Two AAA cells in a small plastic drawer each need a sprung terminal at one end that presses with about 2 N, carries 0.8 A and offers a face for a soldered wire. It must hold without screws on an upright wall 1.5 mm thick, which has ribs 0.2 mm proud on both faces and a free vertical edge; from that edge the wall runs 13.4 mm sideways, and its top is 3 mm above the cell's axis. The axis lies 2.9 mm from the free edge, measured along the wall, and the cell's end stands 3.7 mm off the wall's inner face. Cells get pushed in hard, and that must not bend the spring for good. 6,000 a year.

Spring, clip and solder tag can be one strip: phosphor bronze, 0.3 mm thick and 6 mm wide, cut by laser, bent and nickel-plated. A U with a 1.55 mm throat slips over the wall's free edge. The ribs there measure 1.9 mm across, so they spread the U and it grips. The 6 mm outer leg is the face for the wire.

The inner leg runs 15 mm along the wall and just past its far end, then the strip folds back toward the cell's axis. That leaves room for a leaf of 2 + 10 mm in a gap of only 3.7 mm. It still tilts 9° toward the cell once the cell has pressed it back by 1.8 mm. A strip bent to that pressed shape would only touch the cell, with no force. So the leaf is bent to 19°, which puts its free crest 1.8 mm further out, 5.5 mm off the wall. The program draws it free, as it is made. At 2 N the bending stress at its root is 2 x 12.7 / 0.09 = about 280 MPa, which spring-hard bronze bears.

The leaf ends in a 1.7 mm foot bent toward the wall. It lands after a further 0.9 mm, so a cell rammed home cannot overbend the spring. All bends have a 0.6 mm inside radius, twice the thickness.

CAD program (build123d, mm):

```python
"""Cell contact, its leaf drawn free; a cell presses it back by 1.8. The wall lies along x with its free edge at x = 5.9; the cell is on the +z side."""

from build123d import *

STRIP_T = 0.3
STRIP_R = 0.6
CELL_STRIP = dict(legs=(6, 0.35, 15, 0.35, 2, 10, 1.7), bends=(90, 90, -90, -90, 19, -90), width=6)  # the last leg is a foot that stops the leaf before it yields


def strip(legs, bends, width):
    """A contact strip: the first leg lies along x, and positive bends fold up."""
    with BuildPart() as contact:
        place = Location()
        for leg, bend in zip(legs, (*bends, 0)):
            with Locations(place):
                Box(leg, width, STRIP_T, align=(Align.MIN, Align.CENTER, Align.MIN))
            place *= Pos(leg, 0, 0)
            if bend:
                hinge = Pos(0, 0, STRIP_T + STRIP_R if bend > 0 else -STRIP_R)
                with BuildSketch(Plane(place * Plane.YZ.location)):
                    Rectangle(width, STRIP_T, align=(Align.CENTER, Align.MIN))
                revolve(axis=Axis((0, 0, 0), (0, -bend, 0)).located(place * hinge), revolution_arc=abs(bend))
                place *= hinge * Rot(0, -bend, 0) * hinge.inverse()
    return contact.part


result = strip(**CELL_STRIP)
```
